Insulating carrier for the two charging contacts on the front of a driverless vehicle.

- Datum: the steel wall it stands on, and the centre of its fixing pattern. The wall has four M6 threads on 126 × 50 mm and a window 90 mm wide for the cables.
- Two copper bars, 100 × 20 × 10 mm, lie 18 mm above and below the centre. Each is held from behind by two M6 screws 60 mm apart.
- The bars' faces must end 40 mm from the wall, flush with the vehicle's skin.
- Brass sleeves, 9 mm outside and 30 long, surround all eight screws.
- Room: 154 mm wide, 45 down and 44 up from the centre.
- 48 V and 30 A; sprung contacts press with up to 50 N each.
- Dry, dusty; 150 pieces yearly.

Acetal insulates, takes up little moisture and mills cleanly, so I machine the block from plate: 150 × 80 × 38 mm with 6 mm corners. It overlaps the wall by 30 mm on either side of the window.

Each bar lies in a pocket 8 mm deep with 0.4 mm of play. The pocket keeps it from turning and leaves its face 2 mm proud, at the required 40 mm. Nearly 16 mm of plastic separates the two pockets.

Plastic creeps under a tight screw. The holes are therefore 9 mm, for a press fit of the brass sleeves, which take the preload.

The fixing screws enter from the front, where the station's contacts arrive. Counterbores 13 mm wide and 8 deep sink washer and head, 7.6 mm together, below the face. Some 6 mm of plastic remains between them and the bars, so the fixing screws stay apart from the supply.

CAD program (CadQuery, mm):

```python
"""Charging block."""

import cadquery as cq


def two(x):
    return [(-x, 0), (x, 0)]


def four(x, y):
    return [(i * x, j * y) for j in (-1, 1) for i in (-1, 1)]


def around(centres, spots):
    return [(a + x, b + y) for a, b in centres for x, y in spots]


BLOCK = (150, 80, 38)
BLOCK_R = 6
BLOCK_SCREWS = four(63, 25)
BLOCK_COUNTERBORE = 13
SLEEVE_D = 9
SLEEVE_L = 30
BAR, BAR_R, BAR_PLAY, BAR_SINK, BAR_AT, BAR_SCREWS = (100, 20, 10), 5, 0.4, BLOCK[2] - SLEEVE_L, [(0, -18), (0, 18)], two(30)

bars = (
    cq.Sketch()
    .push(BAR_AT)
    .rect(BAR[0] + BAR_PLAY, BAR[1] + BAR_PLAY)
    .reset()
    .vertices()
    .fillet(BAR_R)
)

block = (
    cq.Workplane("XY")
    .box(*BLOCK, centered=(True, True, False))
    .edges("|Z")
    .fillet(BLOCK_R)
    .faces(">Z")
    .workplane(origin=(0, 0, BLOCK[2]))
    .placeSketch(bars)
    .cutBlind(-BAR_SINK)
    .faces(">Z")
    .workplane(origin=(0, 0, BLOCK[2]))
    .pushPoints(around(BAR_AT, BAR_SCREWS))
    .hole(SLEEVE_D)
    .faces(">Z")
    .workplane(origin=(0, 0, BLOCK[2]))
    .pushPoints(BLOCK_SCREWS)
    .cboreHole(SLEEVE_D, BLOCK_COUNTERBORE, BLOCK[2] - SLEEVE_L)
)

result = block
```
